A finger presses this part to work a small switch behind the steel face of a power meter. 10,000 a year.

- The face is 1.2 mm thick and has a 12.1 mm round hole. Depths are from its front, on which a 0.25 mm overlay with the same hole is stuck.
- The switch stands on a board behind the face, centred on the hole. Its round stem, 3.5 mm across, ends at 2 mm depth. Its 6 x 6 mm body starts at 12.4 mm.
- The switch travels 0.3 mm at 3.2 N, and has its own stop and return spring.
- The part goes onto the stem before the board is fitted from behind. It must not fall out through the face, and build tolerances must never hold the switch down.
- It may stand at most 2 mm proud, so that cords do not catch on it.
- Flame-retardant, as it sits inside a mains enclosure.

The switch already provides stop and return, so the button is only a cap on its stem: one ABS V0 moulding from a tool that opens and shuts.

It is 11.5 mm across, 0.3 mm clear of the hole all round, and 1 mm proud of the steel. That is 0.75 mm proud of the overlay, so it still stands 0.45 mm out when pressed. A socket 3 mm deep, bored 3.45 mm for the 3.5 mm stem, holds by a light press fit. The stem's end meets a shoulder at 2 mm depth, which sets the height.

A flange 13.9 mm across sits behind the sheet and overlaps the hole by 0.9 mm, so the button cannot come out forwards. It rests 0.6 mm behind the steel. Without that gap, a board mounted slightly high would press the flange on the sheet and hold the switch down.

The inside is hollow round the socket, under a 1.6 mm top. The mould parts at the flange, where its line and gate are hidden.

The model, in FreeCAD:

```python
"""Button. z = 0 is the front of the face. The socket grips the switch's stem; the flange behind the sheet keeps it captive."""

import math

import FreeCAD as App
import Part
from FreeCAD import Vector

SHEET = 1.2
WALL, FLOOR, DRAFT, ROOT_R = 1.2, 1.6, 0.6, 0.4
BUTTON_D = 11.5
BUTTON_H = 1
STANDOFF = 16
SWITCH_H = 14
STEM_D = 3.5
STEM_GRIP = 3
FLANGE_GAP = 0.6  # between the button's flange and the sheet, so that tolerances never hold the switch down

seat, flange, roof = SWITCH_H - STANDOFF, -SHEET - FLANGE_GAP, BUTTON_H - FLOOR


def tapered(radius, z0, z1, taper):
    height = z1 - z0
    top_radius = radius - height * math.tan(math.radians(taper))
    return Part.makeCone(radius, top_radius, height, Vector(0, 0, z0))


def circles_at(shape, z):
    return [e for e in shape.Edges if isinstance(e.Curve, Part.Circle) and abs(e.Curve.Center.z - z) < 0.1]


button = tapered(BUTTON_D / 2, flange, BUTTON_H, 1)
button = button.makeFillet(0.6, circles_at(button, BUTTON_H))
rim = Part.makeCylinder(BUTTON_D / 2 + WALL, WALL, Vector(0, 0, flange - WALL))
cavity = tapered(BUTTON_D / 2 - WALL, flange - WALL, roof, 1)
stem = tapered(STEM_D / 2 + 1, seat - STEM_GRIP, roof, -DRAFT)
socket = Part.makeCylinder((STEM_D - 0.05) / 2, STEM_GRIP, Vector(0, 0, seat - STEM_GRIP))
relief = Part.makeCylinder(STEM_D / 2 - ROOT_R, roof - seat, Vector(0, 0, seat))

result = button.fuse(rim).cut(cavity).fuse(stem).cut(socket).cut(relief).removeSplitter()
result = result.makeFillet(ROOT_R, circles_at(result, roof))
Part.show(result)
```
